Turns a small camera head and is also one of its two pivots. Datum: tilt axis as z, with z 0 in the head's middle plane, mm.
- Head: side face at z 10, with a square socket of 2.56 that reaches in to z 7.4.
- Bearing: plain bore of 4.12 in ABS, outer end at z 11.95.
- Driving gear: nylon, module 0.5, 28 teeth, 20°, 11.5 from the axis, z 12.1 to 14.4. The ratio to the servo must be 1 to 1, and the servo has 18 teeth.
- A fixed rib stands at z 14.7.
- Torque 8 mN m, peak 20; range ±90°. A spring keeps the teeth loaded one way.
- No lubrication in service. It is pushed in from outside after the head is in place.

Teeth, pivot and drive peg in one moulding leave no joint that could slip. Acetal suits all three: it runs dry against both nylon and ABS.

The mesh fixes 18 teeth of module 0.5 on a 9 mm pitch circle. At the peak the teeth carry 20/4.5 = 4.4 N. Over a face of 2.3 mm that is about 12 MPa in bending, well within acetal's strength.

Inward of the teeth follows a 4 mm trunnion, with 0.12 mm of play in its bore, and then a solid peg 2.6 mm square. The peg is 0.04 tight in the head's socket and chamfered to find it from outside. It sees 20/(0.208 × 2.6³) = 5.5 MPa in torsion.

A hole from the outer face cores the thick hub, so it sinks less as it cools. The gate lies in a well 0.4 mm deep in that face, so its stub can't rub on the rib and no tooth is disturbed.

The model, in CadQuery:

```python
"""Camera gear. Gear, trunnion and square peg in one; z is the tilt axis, and names that end in _X are places along it."""

import math
import cadquery as cq

SLIM_DRAFT = 0.6  # ribs, bosses and bores
HEAD_W = 20
TRUNNION_D = 4
PEG_W = 2.6
SOCKET_X = 7.6
MODULE = 0.5
PINION_TEETH = 18
BACKLASH = 0.08
GEAR_X = 12.1
GEAR_W = 2.3
GATE_WELL_R, GATE_WELL = 3, 0.4  # the gate lies sunk in the outer face


def polar(r, angle):
    return r * math.cos(math.radians(angle)), r * math.sin(math.radians(angle))


def level(z):
    return cq.Workplane("XY", origin=(0, 0, z))


def gear_outline(plane, teeth):
    """Involute teeth, 20 degrees, with a tooth on +x."""
    pitch = MODULE * teeth / 2
    base, tip, root = pitch * math.cos(math.radians(20)), pitch + MODULE, pitch - 1.25 * MODULE
    involute = lambda r: math.tan(math.acos(base / r)) - math.acos(base / r)
    half = lambda r: math.degrees((math.pi * MODULE - BACKLASH) / (4 * pitch) + involute(pitch) - involute(max(r, base)))
    radii = [root, (max(root, base) + pitch) / 2 - 0.1, pitch, (pitch + tip) / 2, tip]
    outline = plane.moveTo(*polar(root, -half(root)))
    for k in range(teeth):
        at, following = 360 * k / teeth, 360 * (k + 1) / teeth
        rise, fall = [polar(r, at - half(r)) for r in radii], [polar(r, at + half(r)) for r in radii[::-1]]
        outline = outline.spline(rise[1:], includeCurrent=True).lineTo(*fall[0]).spline(fall[1:], includeCurrent=True)
        if k < teeth - 1:
            outline = outline.lineTo(*polar(root, following - half(root)))
    return outline.close()


trunnion = level(HEAD_W / 2).circle(TRUNNION_D / 2).extrude(GEAR_X - HEAD_W / 2)
peg = level(SOCKET_X).rect(PEG_W, PEG_W).extrude(HEAD_W / 2 - SOCKET_X).faces("<Z").edges().chamfer(0.3)
bore = level(HEAD_W / 2 + 1).circle(1.8 / 2).extrude(GEAR_X + GEAR_W - HEAD_W / 2, taper=-SLIM_DRAFT)
gate_well = level(GEAR_X + GEAR_W - GATE_WELL).circle(GATE_WELL_R).extrude(2 * GATE_WELL)

result = (
    gear_outline(level(GEAR_X), PINION_TEETH)
    .extrude(GEAR_W)
    .union(trunnion)
    .union(peg)
    .cut(bore)
    .cut(gate_well)
)
```
